- Closes the electronics bay under a 650 g quadcopter, and meets the floor in a hard landing.
- Datum: aircraft centre at floor level, nose toward −y, mm. It stands on separate skids at z = 0.
- Four M2 × 5 countersunk screws from below at (±13.1, ±56), into seats at z = 9.
- Motor shafts end at z = 3.5. They must never touch the floor, and this part must not touch it at rest.
- Downward lens: 10.7 across, at y = −33, ending at z = 7.6. Thermal camera: 11.5 square, at y = −45.5, ending at z = 7. Both look out.
- Keep 47 from the rotor axes (±62.5, ±47.5). Loose leads inside must not reach the blades.
- A 6 W computer at the centre and a 4 W radio at y = 34 need air; the computer's heat sink ends at z = 10.2.
- Worst landing: 64 N. 400 a year.

The floor hits this part, so I sinter it in PA12, which is tough in every direction. It is a 2 mm sheet from z = 7 to 9, thinned to 1.2 mm between the rear walls and waisted round the four rotor circles.

Four runners reach down to z = 1.5. They are clear of the floor at rest, yet meet it 2 mm before the shafts and well before the cameras. At 64 N each takes 16 N on a flat of about 2.1 × 3.6 mm between its rounded edges, about 2 MPa, and widens upward to its root.

Walls 1.2 mm thick follow the rotor circles and keep the leads in. They are 11.5 mm high in front and 17 mm behind. Seven slots under the computer and three under the radio let air through. The lens has an 11.2 mm hole with a chamfer inside, and the thermal camera a 12.1 mm square one. An 8 mm slot joins the two, since less than 1 mm of web would remain between them. Nothing wired is fixed to the cover, so it comes away with four screws.

The part in CadQuery (millimetres):

```python
"""Belly cover. It carries nothing wired. Its walls keep the leads from the blades; in a hard landing its runners meet the floor before shafts and lenses do."""

import cadquery as cq

ROTOR_X, ROTOR_Y = 62.5, 47.5
SKID_H = 6
GUARD_T = 3
GUARD_TOP = SKID_H + GUARD_T
SIDES = (-1, 1)
CORNERS = [(-1, -1), (1, -1), (1, 1), (-1, 1)]  # rotors 1 to 4: front right, front left, rear left, rear right
ROTORS = [(sx * ROTOR_X, sy * ROTOR_Y) for sx, sy in CORNERS]
M2_PRINTED = 2.3
SINK_D = 4.5
LEAD_IN = 0.3
CORNER_R = 3
PROP_D = 90
ROTOR_ROOM = PROP_D / 2 + 2  # nothing fixed comes nearer to a rotor's axis
SNOUT_BORE = 11
VIDEO_Y = 34
THERMAL_Y = -45.5
THERMAL_W = 11.5
BELLY_T = 2
BELLY_HALF = 22.5
BELLY_END = 59.6
BELLY_SCREW = (13.1, 56)
FENCE_T, FENCE_Y, FENCE_H = 1.2, (23, 50.5), (11.5, 17)  # walls between leads and blades: front and rear height
RUNNER_X, RUNNER_W, RUNNER_SOLE, RUNNER_ROOT, RUNNER_Z = 9, 3.6, (51.5, 54.5), (42, 57), 1.5
HOLDER_Y = -33


def lead_in(d):
    """The chamfer at the mouth of a bore that runs down from z = 0."""
    height = LEAD_IN + 0.1
    return cq.Workplane(obj=cq.Solid.makeCone(d / 2 - 0.1, d / 2 + LEAD_IN, height, cq.Vector(0, 0, -height)))


BELLY_SCREWS = [(sx * BELLY_SCREW[0], sy * BELLY_SCREW[1]) for sx, sy in CORNERS]

floor = GUARD_TOP - BELLY_T
belly = (
    cq.Workplane("XY", origin=(0, 0, floor))
    .rect(2 * BELLY_HALF, 2 * BELLY_END)
    .extrude(BELLY_T)
    .cut(cq.Workplane("XY").pushPoints(ROTORS).circle(ROTOR_ROOM).extrude(2 * GUARD_TOP))
    .edges("|Z")
    .filter(lambda e: abs(abs(e.Center().y) - ROTOR_Y) > 1)  # only where the outline really turns
    .fillet(2)
    # air for the computer
    .rarray(5.6, 1, 7, 1)
    .slot2D(32, 3.6, 90)
    .cutBlind(BELLY_T)
    .pushPoints([(x, VIDEO_Y) for x in (-5.6, 0, 5.6)])
    .slot2D(16, 3.6, 90)
    .cutBlind(BELLY_T)
    .pushPoints([(0, HOLDER_Y)])
    .circle(SNOUT_BORE / 2 + 0.1)
    .cutBlind(BELLY_T)
    .pushPoints([(0, THERMAL_Y)])
    .rect(THERMAL_W + 0.6, THERMAL_W + 0.6)
    .cutBlind(BELLY_T)
    .pushPoints([(0, (THERMAL_Y + HOLDER_Y) / 2)])
    .rect(SNOUT_BORE - 3, HOLDER_Y - THERMAL_Y)
    .cutBlind(BELLY_T)
)

# thinner between the rear walls
thinning = (
    cq.Workplane("XY", origin=(0, (FENCE_Y[0] + RUNNER_ROOT[0]) / 2, GUARD_TOP))
    .rect(2 * BELLY_SCREW[0], RUNNER_ROOT[0] - FENCE_Y[0])
    .extrude(FENCE_T - BELLY_T)
    .edges("|Z")
    .fillet(CORNER_R)
)
belly = belly.cut(thinning).cut(lead_in(SNOUT_BORE + 0.2).translate((0, HOLDER_Y, GUARD_TOP)))

for end, height in zip(SIDES, FENCE_H):
    stretch = (
        cq.Workplane("XY", origin=(0, end * sum(FENCE_Y) / 2, GUARD_TOP))
        .rect(2 * BELLY_HALF, FENCE_Y[1] - FENCE_Y[0])
        .extrude(height)
    )
    fence = (
        cq.Workplane("XY", origin=(0, 0, GUARD_TOP))
        .pushPoints([(s * ROTOR_X, end * ROTOR_Y) for s in SIDES])
        .circle(ROTOR_ROOM + FENCE_T)
        .circle(ROTOR_ROOM)
        .extrude(height)
        .intersect(stretch)
    )
    belly = belly.union(fence)

runners = (
    cq.Workplane("YZ", origin=(RUNNER_X, 0, 0))
    .polyline([(RUNNER_ROOT[0], floor), (RUNNER_SOLE[0], RUNNER_Z), (RUNNER_SOLE[1], RUNNER_Z), (RUNNER_ROOT[1], floor)])
    .close()
    .extrude(RUNNER_W / 2, both=True)
    .edges("|X and <Z")
    .fillet(1)
    .mirror("XZ", union=True)
    .mirror("YZ", union=True)
)
belly = belly.union(runners)

underside = cq.Workplane(cq.Plane(origin=(0, 0, floor), xDir=(1, 0, 0), normal=(0, 0, -1)))
belly = belly.copyWorkplane(underside).pushPoints(BELLY_SCREWS).cskHole(M2_PRINTED, SINK_D, 90, BELLY_T + 1)

result = belly
```
